This part turns on a robot's base and carries its upper arm. Measure from the J1 axis at floor level: x forward, y left, z up.

The J1 reducer's Ø142 flange meets it at z 215, with M6 on Ø132 every 30°. The base ends at z 181. A seal ring, bore Ø155, hangs from z 182 to 175.5.

The arm swings about x 40, z 342; its hub is 118 wide and 83 in radius. Its reducer (right) and idle stub (left) have Ø142 flanges that bear at y ±72, with M6 on Ø132 (twelve for the reducer, the first 15° above level; six for the stub, the first level), and each needs a Ø122 bore. Three Ø40 buffers on M8 studs stand at z 242: (96, ±30) and (−42, 0).

A Ø22 post on the base, at x −134 and up to z 194, must stop it just past ±170°. Sixteen cables and air lines rise through J1 and leave on the left. An earth lead comes with them and ends on this part, under an M5 screw; a cable post with an M4 stud stands beside their way out. A cover closes each side against water. To set an axis's zero, a 4 mm gauge key drops into a notch here and one on the neighbour: in the base's rim 20° left of front, and in the front of the arm's hub at its left end.

Peak torque is 433 N m at the arm and 281 N m at J1. We build 400 a year.

Two cheeks on a drum, hollow below, make a shape for sand casting: A356 round two cores, with the J1 seat and both cheeks milled.

The cheeks' inner faces are 122 mm apart, which leaves 2 mm on each side of the hub. Behind each Ø142 flange stand 11 mm of metal, enough to tap the M6 screws right through. These holes open into the wet gap between the cheeks, so the screws go in with thread lock, which also seals them. Outside, a lower land at y ±68 runs round each cheek for the cover.

The floor at z 242 clears the hub by 17 mm. It is only 5 to 6 mm thick, so each buffer stud gets a rib 14 mm deep, tapped right through. The rear stud's hole leads from the wet gap into the dry room above the J1 reducer, so the studs go in with thread lock too.

The cables leave by a 48 × 25 mm tunnel on the left. It takes the place of one flange screw, and eleven M6 remain.

A lug 16 mm wide is cast on the front. With the post's 11 mm radius, it stops the turn at 180° − asin(19/134) = 171.8°. Below, a Ø154.96 spigot takes the seal ring.

CAD program (FreeCAD, mm):

```python
"""Shoulder."""

import math
import FreeCAD as App
import Part
from FreeCAD import Vector

J2_X, J2_Z = 40, 342
STOCK = 2  # on cast faces that are machined
DRAFT = math.tan(math.radians(1.5))
LEAD = 0.5  # lead-in chamfer
BOND = 0.04  # off a seat that is bonded with retaining compound
PITCH = {3: 0.5, 4: 0.7, 5: 0.8, 6: 1, 8: 1.25, 12: 1, 16: 1}
POINT = 140  # drill point
RUN_OUT = 14  # of a notch
MARK = 4
GEAR = {
    1: {"d": 142, "length": 42, "outer_pcd": 132, "outer_screw": 6, "outer_count": 12},
    2: {"d": 142, "length": 42, "outer_pcd": 132, "outer_screw": 6, "outer_count": 12},
}
IDLER = {2: {"name": "61824", "bore": 122}}
BASE_R = 120
DECK = 175
J1_Z = 173
J1_SEAL = (160, 180, 6)
TRACK_BORE = 155
STOP_D = 22
DRUM_LOW, FLOOR = 182, 242
CHEEK_IN, CHEEK_LAND, CHEEK_SEAT, CHEEK_OUT = 61, 68, 72, 74
CHEEK_R, CHEEK_SLOPE, CHEEK_SHIFT = 88, 0.19, 0.15  # the rim leans in, and more so at the back
SKIRT_R, SKIRT_TOP, SKIRT_INSET, SKIRT_END = 112, 188.5, 10, 86.5  # the skirt's edge meets the cover land at x = SKIRT_END
TUNNEL = (48, 25)
TUNNEL_Z = 224.5
J1_SEAT = J1_Z + GEAR[1]["length"]
SHOULDER_ROWS = [(172, -120, 120, 120, 2), (226, -120, 120, 120, 2), (256, -120, 131, 119.5, 2), (300, -121, 162, 119, 2),
                 (342, -112, 184, 117, 2), (390, -100, 188, 108, 2), (440, -92, 184, 91, 2)]
SHOULDER_SCREWS = [(-47, 357), (-76, 280), (-77, 211), (-91, 197), (91, 197), (77, 211), (98, 284), (96, 400)]
SKIRT_SCREW_Z = 196
LUG_END, LUG_HALF, LUG_TOP = 137, 8, 198  # the stop lug is cast on, and its root follows the post on the base
J2_BUFFERS = {"J2 front buffer": (15, [(96, y) for y in (-30, 30)]), "J2 rear buffer": (25, [(-42, 0)])}  # height, and places on the floor between the cheeks
BUFFER_STUD = (8, 12)
BUFFER_RIB = (42, 20, 14)
SHOULDER_POST = (29.5, 228)
SHOULDER_EARTH = (58, 252)
NEAR, FAR = -1, 1


def plane(origin, x_dir, z_dir):
    x_dir, z_dir = Vector(*x_dir), Vector(*z_dir)
    return App.Placement(Vector(*origin), App.Rotation(x_dir, z_dir.cross(x_dir), z_dir, "ZXY"))


XY = App.Placement()
XZ = plane((0, 0, 0), (1, 0, 0), (0, -1, 0))
DOWN = plane((0, 0, 0), (1, 0, 0), (0, 0, -1))
FRONT = plane((0, 0, 0), (0, 1, 0), (1, 0, 0))  # looks at the link from its front; heights are x
UPRIGHT = plane((0, 0, 0), (0, -1, 0), (0, 0, 1))


def placed(shape, at, x=0, y=0, z=0):
    """A shape drawn at the origin, moved to local coordinates of a plane."""
    return shape.transformed((at * App.Placement(Vector(x, y, z), App.Rotation())).toMatrix())


def flank(side, x=0, z=0):
    """The plane that looks at a link from one side; heights are |y|."""
    return plane((x, 0, z), (-side, 0, 0), (0, side, 0))


def seen(side, items):
    """Side-view spots or circles as they lie in that side's plane."""
    return [(-side * x, *rest) for x, *rest in items][::-side]


def turned(items, angle, at):
    c, s = math.cos(math.radians(angle)), math.sin(math.radians(angle))
    return [(at[0] + c * x - s * y, at[1] + s * x + c * y, *rest) for x, y, *rest in items]


def polar(pcd, count, start=0, at=(0, 0)):
    return [turned([(pcd / 2, 0)], start + 360 * k / count, at)[0] for k in range(count)]


def outer_bolts(j, at=(0, 0)):
    """The screws of a gear's flange; at J1 the one under the cable tunnel is left out."""
    g = GEAR[j]
    spots = polar(g["outer_pcd"], g["outer_count"], 0 if j == 1 else 180 / g["outer_count"], at)
    return spots[:3] + spots[4:] if j == 1 else spots


def stub_bolts(j, at=(0, 0)):
    return polar(GEAR[j]["outer_pcd"], 6, 0, at)


def rounded(w, h, r, x=0, y=0):
    """A rectangle with round corners, as circles for outline()."""
    return [(x + i * (w / 2 - r), y + k * (h / 2 - r), r) for i, k in ((1, -1), (1, 1), (-1, 1), (-1, -1))]


def outline(circles, inset=0):
    """The taut line round circles (x, y, r), counter-clockwise; a negative r is a hollow."""
    circles = [(Vector(x, y, 0), r - inset) for x, y, r in circles]
    if len(circles) == 1:
        return Part.Wire([Part.makeCircle(circles[0][1], circles[0][0])])

    def out(way):
        return Vector(math.sin(way), -math.cos(way), 0)

    runs = []
    for (a, ra), (b, rb) in zip(circles, circles[1:] + circles[:1]):
        way = math.atan2(b.y - a.y, b.x - a.x) + math.asin((ra - rb) / (b - a).Length)
        runs.append((a + out(way) * ra, b + out(way) * rb, way, b, rb))
    edges = []
    for (p, q, way, centre, r), following in zip(runs, runs[1:] + runs[:1]):
        then, next_way = following[0], following[2]
        turn = (next_way - way) % (2 * math.pi) if r > 0 else -((way - next_way) % (2 * math.pi))
        middle = centre + out(way + turn / 2) * r
        edges += [Part.LineSegment(p, q).toShape(), Part.Arc(q, middle, then).toShape()]
    return Part.Wire(edges)


def prism(circles, low, high, at=XY):
    return placed(Part.Face(outline(circles)).extrude(Vector(0, 0, high - low)), at, z=low)


def tapered(circles, levels, at=XY):
    """A ruled loft of one outline through levels (height, inset)."""
    return Part.makeLoft([placed(outline(circles, inset), at, z=z) for z, inset in levels], True, True)


def parted(circles, half):
    """A side-view outline with draft to both sides of the parting at y = 0."""
    return tapered(circles, [(-half, half * DRAFT), (0, 0), (half, half * DRAFT)], XZ)


def ridged(x0, x1, z0, z1, half):
    """A block with draft to both sides of y = 0, of the given size at its sides."""
    def frame(y, more):
        points = [Vector(x0 - more, y, z0 - more), Vector(x1 + more, y, z0 - more), Vector(x1 + more, y, z1 + more), Vector(x0 - more, y, z1 + more)]
        return Part.makePolygon(points + points[:1])
    return Part.makeLoft([frame(-half, 0), frame(0, half * DRAFT), frame(half, 0)], True, True)


def spun(profile):
    """A solid of revolution from points (r, height)."""
    points = [Vector(r, 0, z) for r, z in profile]
    return Part.Face(Part.makePolygon(points + points[:1])).revolve(Vector(0, 0, 0), Vector(0, 0, 1), 360)


def post(r, low, high, at, taper):
    """A round boss; it narrows by taper toward its high end."""
    return placed(Part.makeCone(r, r - taper, high - low), at, z=low)


def block(x0, x1, y0, y1, z0, z1):
    return Part.makeBox(x1 - x0, y1 - y0, z1 - z0, Vector(x0, y0, z0))


def spline(points, first, last):
    """A cubic spline through points at parameters 0, 1, 2..., with these derivatives at its ends."""
    n = len(points) - 1
    factors, slopes = [0], [first]
    for k in range(1, n):
        factors.append(1 / (4 - factors[-1]))
        slopes.append(((points[k + 1] - points[k - 1]) * 3 - slopes[-1]) * factors[-1])
    slopes.append(last)
    for k in range(n - 1, 0, -1):
        slopes[k] = slopes[k] - slopes[k + 1] * factors[k]
    poles = [points[0], points[0] + first * (1 / 3)]
    for k in range(1, n):
        bend = (points[k + 1] - points[k]) * 6 - slopes[k] * 4 - slopes[k + 1] * 2
        poles.append(points[k] - bend * (1 / 6))
    poles += [points[n] - last * (1 / 3), points[n]]
    curve = Part.BSplineCurve()
    curve.buildFromPolesMultsKnots(poles, [4] + [1] * (n - 1) + [4], [float(k) for k in range(n + 1)], False, 3)
    return curve.toShape()


def section(low, high, half, n):
    """A full oval in XY, low to high along y and half wide."""
    mid, rise, edges = (low + high) / 2, (high - low) / 2, []
    turns = [k * math.pi / 400 for k in range(401)]
    for way in (1, -1):
        outs = [abs(math.sin(t)) ** (2 / n) if 0 < k < 400 else 0 for k, t in enumerate(turns)]
        fine = [Vector(way * half * r, mid + rise * math.copysign(abs(math.cos(t)) ** (2 / n), math.cos(t)), 0) for t, r in zip(turns, outs)]
        run = [0]
        for a, b in zip(fine, fine[1:]):
            run.append(run[-1] + (b - a).Length)
        points = [fine[0]]
        for k in range(1, 14):
            s = run[-1] * k / 14
            i = next(i for i in range(400) if run[i + 1] > s)
            points.append(fine[i] + (fine[i + 1] - fine[i]) * ((s - run[i]) / (run[i + 1] - run[i])))
        points.append(fine[-1])
        speed = way * run[-1] / 14
        edges.append(spline(points[::way], Vector(speed, 0, 0), Vector(-speed, 0, 0)))  # down one flank and up the other
    return Part.Wire(edges)


def even(rows, count):
    """Rows at even steps, on curves that pass through the given ones and never overshoot them."""
    steps = [math.hypot(b[0] - a[0], max(abs(v - u) for u, v in zip(a[1:4], b[1:4]))) for a, b in zip(rows, rows[1:])]
    rates = [[(v - u) / h for u, v in zip(a, b)] for a, b, h in zip(rows, rows[1:], steps)]
    slopes = [rates[0], *([2 * p * q / (p + q) if p * q > 0 else 0 for p, q in zip(a, b)] for a, b in zip(rates, rates[1:])), rates[-1]]
    out = []
    for i in range(count):
        s, k = i * sum(steps) / (count - 1), 0
        while k < len(steps) - 1 and s > steps[k]:
            s, k = s - steps[k], k + 1
        t, h = s / steps[k], steps[k]
        out.append([(1 + 2 * t) * (1 - t) ** 2 * a + t * (1 - t) ** 2 * h * p + t * t * (3 - 2 * t) * b + t * t * (t - 1) * h * q
                    for a, b, p, q in zip(rows[k], rows[k + 1], slopes[k], slopes[k + 1])])
    return out


def flowing(rows, at, count, wall=0):
    """A smooth solid through rows (height, low, high, half width, fullness); with wall, the room inside it."""
    def thick(k, i):
        a, b = rows[max(k - 1, 0)], rows[min(k + 1, len(rows) - 1)]
        return wall * math.hypot(1, (b[i] - a[i]) / (b[0] - a[0]))
    inner = [(r[0], r[1] + thick(k, 1), r[2] - thick(k, 2), r[3] - thick(k, 3), r[4]) for k, r in enumerate(rows)]
    return Part.makeLoft([placed(section(*r[1:]), at, z=r[0]) for r in even(inner, count)], True, False, False, 8)


def flat(at, z, top, circles, island=None):
    room = prism(circles, z, top, at)
    return room.cut(prism(island, z - 1, top + 1, at)).Solids if island else [room]


def bore(at, d, z, top, spots=((0, 0),), mouth=None):
    """With mouth: a fit, chamfered at that height."""
    r = d / 2
    rim = [(r, top)] if mouth is None else [(r, mouth - LEAD), (r + LEAD + 0.1, mouth + 0.1)]
    tool = spun([(0, z), (r, z), *rim, (0, rim[-1][1])])
    return [placed(tool, at, x, y) for x, y in spots]


def tapped(at, d, top, depth, spots):
    """Tapped holes; the drill goes some way past the thread."""
    r, low = d / 2, top - depth
    core, under = round(d - PITCH[d] + 0.01, 1) / 2, 2.5 * PITCH[d]
    tool = spun([(0, low - under - core / math.tan(math.radians(POINT / 2))), (core, low - under), (core, low),
                 (r, low), (r, top + 0.5), (0, top + 0.5)])
    return [placed(tool, at, x, y) for x, y in spots]


def through(at, d, top, thickness, spots):
    """A hole tapped right through."""
    return tapped(at, d, top, thickness + 2 * PITCH[d], spots)


def zero_mark(at, z, top, spot, way, width=MARK):
    """A slot that runs out at the edge, toward this angle."""
    return [prism(turned([(0, 0, width / 2), (RUN_OUT, 0, width / 2)], way, spot), z, top, at)]


def fork_bores(j, side, seat, inner, top, spot):
    """One cheek of a fork: the seat of the gear's flange or of the idle stub, its screws, and the bore."""
    g, at = GEAR[j], flank(side)
    return [
        *bore(at, g["d"] + (0 if side == NEAR else 0.4), seat, top, [spot], top if side == NEAR else None),  # Flange seat
        *bore(at, IDLER[j]["bore"], inner - STOCK - 1, seat, [spot], seat),  # Seal bore or stub bore
        *through(at, g["outer_screw"], seat, seat - inner, outer_bolts(j, spot) if side == NEAR else stub_bolts(j, spot)),  # Flange screws
    ]


J1_MARK_WAY = 20
J1_MARK = polar(2 * BASE_R - 2, 1, J1_MARK_WAY)[0]
CHEEK = [(140, 160, 20), (140, FLOOR - 22, 20), (107, 250, -10), (J2_X, J2_Z, CHEEK_R), (22, 280, 110), (-101, FLOOR + 8, -8), (-140, FLOOR - 20, 20), (-140, 160, 20)]
CHEEK_ISLAND = [(SKIRT_END - 1, 168, 1), (SKIRT_END - 1, SKIRT_TOP + 1, 1), (73, SKIRT_TOP + 10, -8), (105, 268, -22), (J2_X, J2_Z, 74), (26, 280, 94),
                (-75, SKIRT_TOP + 10, -8), (1 - SKIRT_END, SKIRT_TOP + 1, 1), (1 - SKIRT_END, 168, 1)]
LUG_ROOT = (BASE_R + STOP_D / 2, LUG_HALF + STOP_D / 2)
LUG = [(LUG_END - 0.5, 2 - LUG_HALF, 2), (LUG_END - 0.5, LUG_HALF - 2, 2), (*LUG_ROOT, -STOP_D / 2), (BASE_R - 8, 25, 3), (BASE_R - 8, -25, 3), (LUG_ROOT[0], -LUG_ROOT[1], -STOP_D / 2)]
BUFFER_SPOTS = [spot for _, spots in J2_BUFFERS.values() for spot in spots]


def cheek_wire(y):
    out = max(abs(y) - CHEEK_IN, 0)
    inset = out * CHEEK_SLOPE - (CHEEK_IN - min(abs(y), CHEEK_IN)) * DRAFT
    return placed(outline(CHEEK, inset), XZ, x=out * CHEEK_SHIFT, z=-y)


def shoulder_skin(wall=0):
    return flowing(SHOULDER_ROWS, UPRIGHT, 14, wall)


def shoulder_form():
    land = CHEEK_LAND + 1.5
    skin = shoulder_skin()
    form = Part.makeLoft([cheek_wire(y) for y in (-land, -CHEEK_IN, 0, CHEEK_IN, land)], True, True)
    form = form.common(skin)
    form = form.common(ridged(-130, 200, DRUM_LOW - 1, 450, 80))
    pieces = [
        parted([(80, 168, 6), (80, SKIRT_TOP - 4, 6), *CHEEK_ISLAND[2:7], (-82, SKIRT_TOP - 4, 6), (-82, 168, 6)], CHEEK_OUT + 1.5).common(
            block(-84, 130, -80, 80, SKIRT_TOP + 6, 450)),
        shoulder_skin(SKIRT_INSET).common(ridged(-120, 120, DRUM_LOW - 1, SKIRT_TOP, SKIRT_R + 1)),
        spun([(0, DECK - 8), (J1_SEAL[0] / 2 + STOCK, DECK - 2), (J1_SEAL[0] / 2 + STOCK, FLOOR - 8), (70, FLOOR - 2), (0, FLOOR - 2)]),
    ]
    for side in (NEAR, FAR):  # ribs for the covers' middle screws
        pieces.append(tapered([(0, SKIRT_SCREW_Z - 0.5, 7.5), (0, DRUM_LOW + 7, 7.5)], [(60, 0), (SKIRT_R - 3.2, 1.3)], flank(side)))
    pieces.append(skin.common(ridged(70, 130, FLOOR - 4, FLOOR, CHEEK_IN - 9)))  # keeps the floor level under the front buffers
    pieces.append(prism(LUG, DRUM_LOW - 5, LUG_TOP + 5).common(ridged(100, LUG_END + 5, DRUM_LOW - STOCK, LUG_TOP, 30)))
    for piece in pieces:
        form = form.fuse(piece)
    return form.removeSplitter()


def shoulder_cores():
    d = GEAR[1]["d"]
    gap = tapered(rounded(300, 240, 20, 20, FLOOR + 112), [(-CHEEK_IN, 2), (0, 0), (CHEEK_IN, 2)], XZ)
    gap = gap.common(prism(rounded(2 * CHEEK_IN + 0.02, 300, 6, 0, FLOOR + 150), -140, 180, FRONT))

    hub = spun([(0, 140), (d / 2 + 3, 144), (d / 2 + 3, J1_SEAT - 6), (d / 2 - STOCK, J1_SEAT - 3.5), (d / 2 - STOCK, J1_SEAT - STOCK),
                (58, J1_SEAT - STOCK), (58, FLOOR - 9), (54, FLOOR - 5), (0, FLOOR - 5)])
    hub = hub.fuse(tapered(rounded(*TUNNEL, 5, 0, TUNNEL_Z), [(40, 0), (84, 0), (105, 1.5)], flank(FAR)))  # cable tunnel

    pockets = spun([(88, 170), (114, 170), (114, FLOOR - 10), (110, FLOOR - 6), (92, FLOOR - 6), (88, FLOOR - 10)])
    pockets = pockets.common(block(-130, 130, -56, 56, 150, FLOOR))
    pockets = pockets.cut(block(80, 130, -14, 14, DRUM_LOW - 4, LUG_TOP + 4))  # backs the lug
    pockets = pockets.fuse(ridged(-118, 118, 150, DRUM_LOW - 8, 58))
    pockets = pockets.fuse(hub).removeSplitter()
    pockets = pockets.cut([prism(rounded(*BUFFER_RIB[:2], 4, *spot), FLOOR - BUFFER_RIB[2], FLOOR) for spot in BUFFER_SPOTS])

    for side in (NEAR, FAR):
        gap = gap.fuse(post(IDLER[2]["bore"] / 2 - STOCK + 1, CHEEK_IN - 1, 100, flank(side, J2_X, J2_Z), taper=2))
    return [gap, pockets]


def underside_cuts():
    return [
        *flat(DOWN, -DRUM_LOW, 7 - DECK, [(0, 0, LUG_END + 8)], [(0, 0, (TRACK_BORE - BOND) / 2)]),  # Rim
        *flat(DOWN, -DECK - 1, 8 - DECK, [(0, 0, 95)]),  # End of the spigot
        *bore(DOWN, GEAR[1]["d"] + 0.1, -J1_SEAT, 5 - J1_SEAT, mouth=4.9 - J1_SEAT),  # Gear seat
        *tapped(DOWN, 6, -J1_SEAT, 12, [(x, -y) for x, y in outer_bolts(1)]),  # Gear screws
        *through(DOWN, BUFFER_STUD[0], BUFFER_RIB[2] - FLOOR, BUFFER_RIB[2], BUFFER_SPOTS),  # Buffer studs
        *zero_mark(DOWN, -DRUM_LOW - 5, -DRUM_LOW, (J1_MARK[0], -J1_MARK[1]), -J1_MARK_WAY),
    ]


def cheek_cuts(side):
    at = flank(side)
    cuts = [
        *flat(at, CHEEK_LAND, CHEEK_OUT + 3, rounded(290, 300, 12, -side * 15, 300), seen(side, CHEEK_ISLAND)),  # Cover land
        *flat(at, CHEEK_OUT, CHEEK_OUT + 3, rounded(220, 190, 12, -side * 20, FLOOR + 95)),  # Cheek face
        *flat(at, SKIRT_R - 5, SKIRT_R - 2, rounded(30, 26, 6.5, 0, SKIRT_TOP + 13.5)),  # Rib end
        *fork_bores(2, side, CHEEK_SEAT, CHEEK_IN, CHEEK_OUT, (-side * J2_X, J2_Z)),
        *through(at, 4, CHEEK_LAND, CHEEK_LAND - CHEEK_IN, seen(side, SHOULDER_SCREWS)),  # Cover screws
        *tapped(at, 4, SKIRT_R - 5, 10, [(0, SKIRT_SCREW_Z)]),  # Middle cover screw
    ]
    if side == FAR:
        post_at, earth_at = seen(FAR, [SHOULDER_POST]), seen(FAR, [SHOULDER_EARTH])
        cuts += bore(at, 12, CHEEK_OUT, CHEEK_OUT + 6, post_at)  # Seat of the cable post
        cuts += tapped(at, 4, CHEEK_OUT, 9.2, post_at)  # Cable post
        cuts += tapped(at, 5, CHEEK_OUT, 8.3, earth_at)  # Earth screw
        cuts += zero_mark(at, CHEEK_IN - 1, CHEEK_LAND, (-J2_X - CHEEK_R, J2_Z), 180)
    return cuts


def front_cuts():
    return flat(FRONT, LUG_END, LUG_END + 3, [(0, (DRUM_LOW + LUG_TOP) / 2, 16)])  # End of the lug


shoulder = shoulder_form()
for core in shoulder_cores():
    shoulder = shoulder.cut(core)
shoulder = shoulder.removeSplitter()
for cuts in (underside_cuts(), cheek_cuts(NEAR), cheek_cuts(FAR), front_cuts()):
    shoulder = shoulder.cut(cuts)

result = shoulder
Part.show(result)
```
